A radio-controlled mower shows its status on a small display behind a window in its nose. This part is the clear pane of that window.

Datum: x = 0 on the window's centreline, y up the window, z = 0 on the back face of the bezel.

- The bezel has a rebate in its back, 1.5 mm deep. It runs from y = -27 to 28, with a half width of 18.3 mm at the lower end and 24.6 mm at the upper end. Its corners have a radius of 1 mm.
- The ledge at the bottom of the rebate is about 3.4 mm wide all round; the pane is bonded to it.
- A display module, 30 by 38 mm, is bonded flat to the pane's back, centred on x = y = 0, at z = 0.
- Outdoors: sun, rain, flying twigs.
- 20,000 a year.

The pane has to be clear, take knocks from twigs and give the display a flat back. Polycarbonate sheet does all three; acrylic is as clear but cracks more easily. Plain polycarbonate yellows in the sun, so the sheet has to be a UV-stabilised grade.

The part is flat, so it is die-cut from 1.5 mm sheet and needs no mould. That thickness fills the rebate, and the back comes flush with the bezel at z = 0, where the display is bonded.

The outline is a trapezoid from y = -26.7 to 27.7, with half widths of 17.9 and 24.3 mm. This leaves 0.3 mm at the ends and 0.3 to 0.5 mm at the sides, so the pane drops in and can expand in the sun. About 3 mm of it still lies on the ledge for the adhesive. The corners have the rebate's radius of 1 mm, so they don't foul it.

The part in FreeCAD (millimetres):

```python
"""Pane."""

import FreeCAD as App
import Part
from FreeCAD import Vector

PANE_T = 1.5

PANE = [(17.9, -26.7), (24.3, 27.7), (-24.3, 27.7), (-17.9, -26.7)]

points = [Vector(x, y, 0) for x, y in PANE]
p = Part.Face(Part.makePolygon(points + points[:1])).extrude(Vector(0, 0, PANE_T))

# The four upright corners
corners = [e for e in p.Edges if abs(e.CenterOfMass.z - PANE_T / 2) < 1e-6]
p = p.makeFillet(1, corners)

result = p
Part.show(result)
```
